Needed: 600 a year, two for each robot wrist. The shaft links a mitre gear to a spur gear and is held by two ball bearings. All positions are along the shaft, from the point where the mitre gears' axes cross.

- Mitre gear, 12 mm bore, from 14 to 32 mm, then a 1 mm shim. The middle of its teeth meshes 15.2 mm out from this axis, at 15.2 mm along it.
- Bearings with 12 mm bore at 33 to 41 and 67 to 75 mm, a loose spacer between them.
- Spur gear, 12 mm bore, from 75 to 93 mm.
- Both gears take keys 4 × 4 × 12 mm.
- Self-locking nut M10 × 0.75, 7.6 mm high, from 93 mm.
- The mating gear's teeth come within 10.8 mm of this axis below 14 mm; a cover lies at 102.8 mm.
- 13 N m at peak, both ways, up to 5,150 rpm, in oil.

Everything on this shaft can be clamped in one stack, so one shoulder and one nut are enough. The shoulder is a head 15 mm across and 3 mm long. It stops the mitre gear at 14 mm and stays 3 mm clear of the mating teeth.

From there a plain 12.01 mm diameter carries gears and bearings. It ends at 91 mm, 2 mm inside the spur gear, so the nut presses on the gear and not on the shaft. An 8.8 mm relief lets the thread run out, and the end at 101.5 mm clears the cover.

Two key seats 2.5 mm deep take the torque. Counting only the 9.5 mm left beneath them, 13 N m gives 16 × 13,000 / (π × 9.5³) = 77 MPa in torsion. The mitre gear overhangs its bearing, so its teeth also bend the shaft. They push sideways with 13,000 / 15.2 = 855 N, 13.8 mm from the end of the key seat at 29 mm, which adds 32 × 855 × 13.8 / (π × 9.5³) = 140 MPa there. Together that is √(140² + 3 × 77²) = 193 MPa. Quenched and tempered 42CrMo4 bar carries that with ample reserve. It is turned and threaded, and the key seats are milled.

The part in CadQuery (millimetres):

```python
"""Cross shaft."""

import cadquery as cq

KEY = {4: (4, 2.5)}  # DIN 6885: height, depth in shaft
SEAT = 0.01
B6001_BORE = 12
TRANSFER_GEAR_WIDTH = 15
GEAR_Y = -75
GEAR_HUB = (20, 3)
NUT_Y = GEAR_HUB[1] + TRANSFER_GEAR_WIDTH - GEAR_Y
NUT_THREAD = (10, 0.75)
CROSS_STEPS = [(15, 14), (B6001_BORE + SEAT, NUT_Y - 2), (8.8, NUT_Y), (NUT_THREAD[0], NUT_Y + 8.5)]  # the nut clamps gears, bearings and spacer against the head
CROSS_KEYS = [(12, 4, 23, 12), (12, 4, NUT_Y - 10, 12)]  # d, key, at, length
EDGE = 0.3


def step(k, start):
    """One cylindrical step of the shaft, from start to where it ends."""
    d, end = CROSS_STEPS[k]
    return cq.Workplane("XY", origin=(0, 0, start)).circle(d / 2).extrude(end - start)


head = step(0, CROSS_STEPS[0][1] - 3).faces("|Z").edges().chamfer(EDGE)
seat = step(1, CROSS_STEPS[0][1]).faces(">Z").edges().chamfer(EDGE)
neck = step(2, CROSS_STEPS[1][1])
thread = step(3, CROSS_STEPS[2][1]).faces("|Z").edges().chamfer(EDGE)

result = head.union(seat).union(neck).union(thread)

# Seats of the parallel keys
for d, key, at, length in CROSS_KEYS:
    height, depth = KEY[key]
    key_seat = cq.Plane(origin=(d / 2 - depth, 0, at), xDir=(0, 0, 1), normal=(1, 0, 0))
    result = result.cut(cq.Workplane(key_seat).slot2D(length, key).extrude(height))
```
